Job: carry two swivel casters under a robot's tail and let them rock, so that all wheels stay on an uneven floor. Datum is the rocking axis, which runs fore and aft; x is sideways, z up.

A 16 mm pin carries the beam in two flanged bushes, 20 outside, flanges 2 thick, between chassis walls 101 apart. The chassis roof is at z 28. Rubber stops of 25 diameter hang at x ±137 down to z −12, and must touch at 5 degrees. Caster plates, 100 × 84, bolt up against z −29, centred at x ±174, with M8 bolts at 80 × 60. Outboard of x ±175 the beam passes openings only 92 wide, and room ends at x ±228. One caster may push up with 700 N, 44 mm from its swivel in any direction. Wet floors. We build 60 a year.

A channel folded from 4 mm S235 gives a floor for the casters and two walls for the pivot in one piece. It is 96 wide, which with both bush flanges leaves 0.5 mm a side between the chassis walls. The bush seats are reamed in line after bending.

The floor's upper face is at z −25, 13 mm under the stops. Their outer edges, at x 149.5, touch at 13/149.5, which is 5 degrees.

The walls end at x ±165, and the floor runs on as tongues 79 wide, which pass the 92 mm openings, to x ±223. The tongue's root is the weak section: 700 N × 53 mm on 79 × 4²/6 = 211 mm³ is 176 MPa, without counting the caster's own plate. The walls taper from z 18 at the pivot to 0 at their ends. Powder coat keeps rust off.

CAD program (CadQuery, mm):

```python
"""Caster beam."""

import cadquery as cq

CLEAR = {3: 3.4, 4: 4.5, 5: 5.5, 6: 6.6, 8: 9}

CASTER_X = 174
CASTER_H = 155
CASTER_SPOTS = [(x, y) for x in (40, -40) for y in (30, -30)]  # 100 x 84 caster plate
BEAM_T = 4
BEAM_HALF = 223
BEAM_WIDTH = 96
BEAM_WEB = 165
PIVOT_Z = 184
BUSH_D = 20
BEAM_HOLES = [(s * CASTER_X + x, y) for s in (1, -1) for x, y in CASTER_SPOTS]

# about its pivot
base, flat = CASTER_H - PIVOT_Z, BEAM_WIDTH / 2 - 2 * BEAM_T

beam = (
    cq.Workplane("XZ", origin=(0, BEAM_WIDTH / 2, 0))
    .polyline([
        (BEAM_WEB, base), (BEAM_WEB, 0), (20, 18),
        (-20, 18), (-BEAM_WEB, 0), (-BEAM_WEB, base),
    ])
    .close()
    .extrude(BEAM_WIDTH)
)
beam = beam.edges("|Y").edges(">>Z[1]").fillet(4)
beam = beam.edges("|Y and >Z").fillet(10)
beam = beam.edges("|X and <Z").fillet(4 + BEAM_T)

channel = (
    cq.Workplane("XY", origin=(0, 0, base + BEAM_T))
    .rect(2 * BEAM_HALF, BEAM_WIDTH - 2 * BEAM_T)
    .extrude(60)
    .edges("|X and <Z")
    .fillet(4)
)
plate = (
    cq.Workplane("XY", origin=(0, 0, base))
    .rect(2 * BEAM_HALF, 2 * (flat - 0.5))
    .extrude(BEAM_T)
    .edges("|Z")
    .fillet(6)
)
caster_holes = (
    cq.Workplane("XY", origin=(0, 0, base))
    .pushPoints(BEAM_HOLES)
    .circle(CLEAR[8] / 2)
    .extrude(BEAM_T)
)
pivot = (
    cq.Workplane("XZ", origin=(0, BEAM_WIDTH / 2, 0))
    .circle(BUSH_D / 2)
    .extrude(BEAM_WIDTH)
)

result = beam.cut(channel).union(plate).cut(caster_holes).cut(pivot)
```
